- One of two dry tubes that join an ROV's nose to its electronics pod, across a flooded bay.
- Datum: the nose's rear face; distances aft. The pod's front face is at 50.5 mm.
- Both faces have a 12 mm bore, 5.5 mm deep, then a 10.2 mm hole through the remaining wall: 3 mm thick in the nose, 3.5 mm in the pod.
- Panel nuts on the dry sides: M10 × 1, 3 mm thick.
- O-rings: 9.5 × 1.5 mm, one at each end.
- Plugs up to 5.8 mm over their corners are drawn through.
- Load: a 50 N knock on a lamp 76.5 mm ahead of the datum bends the joint. The two tubes must carry it alone.
- 3 bar outside, fresh and sea water.
- Make 60 a year.

This tube is a cable duct and a tie bar in one. It is turned from 6061 aluminium tube, one half at a time, and anodised against sea water.

The bore is 7 mm, which passes the 5.8 mm plugs. The body is 11.94 mm across, a sliding fit in the 12 mm seats, and 61.5 mm long, from seat to seat. Each M10 end is 7 mm long, enough for wall and nut.

The O-ring grooves are 9.6 mm at the root, a 20 per cent squeeze, and lie inside the seats. They also leave the body's thinnest wall, 1.3 mm. The knock gives 50 N × 127 mm = 6.4 N m at the pod. Over two M10 thread roots of 39 mm³ that is at most 81 MPa, far below the alloy's yield of about 240 MPa. The shoulders and nuts clamp the walls between them, so no separate bracket is needed.

The model, in build123d:

```python
"""Conduit. Z runs aft; the nose's rear face, the brief's datum, is at Z = 3.5."""

from build123d import *

EDGE = 0.3
PLAY = 0.06
NOSE_BACK = 3.5
POD_FRONT = 54
CONDUIT_D = 12
CONDUIT_BORE = 7  # passes the 1 mm plugs of camera, servo and lamps, 5.8 over their corners
CONDUIT_SEAT = 5.5
CONDUIT_SEAL = (9.5, 1.5)
CONDUIT_ENDS = (NOSE_BACK - CONDUIT_SEAT, POD_FRONT + CONDUIT_SEAT)
CONDUIT_STUD = (10, 7)  # M10 x 1 and its length


def half_section(*corners):
    """The sketch of a round piece, from (diameter, z) or (diameter, z, chamfer) corners."""
    points = [Vector(c[0] / 2, c[1]) for c in corners]
    outline = []
    for k, (corner, point) in enumerate(zip(corners, points)):
        sides = (points[k - 1], points[(k + 1) % len(points)])
        outline += [point + (side - point).normalized() * corner[2] for side in sides] if len(corner) > 2 else [point]
    with BuildSketch(Plane.XZ) as sketch:
        with BuildLine():
            Polyline(*outline, close=True)
        make_face()
    return sketch.sketch


def seal_groove(seal, bore):
    """Root diameter and width of a radial O-ring groove with 20 % squeeze."""
    return bore - 1.6 * seal[1], round(1.35 * seal[1], 1)


CONDUIT_GROOVE = seal_groove(CONDUIT_SEAL, CONDUIT_D)
CONDUIT_GROOVES = (CONDUIT_ENDS[0] + 1.5, CONDUIT_ENDS[1] - 1.5 - CONDUIT_GROOVE[1])

outside, (root, width), (stud, length), (front, back) = CONDUIT_D - PLAY, CONDUIT_GROOVE, CONDUIT_STUD, CONDUIT_ENDS
grooves = [corner for z in CONDUIT_GROOVES for corner in ((outside, z), (root, z), (root, z + width), (outside, z + width))]
with BuildPart() as part:
    revolve(half_section((CONDUIT_BORE, front - length, EDGE), (stud, front - length, 0.6), (stud, front), (outside, front, 0.2), *grooves,
                         (outside, back, 0.2), (stud, back), (stud, back + length, 0.6), (CONDUIT_BORE, back + length, EDGE)), Axis.Z)

result = part.part
```
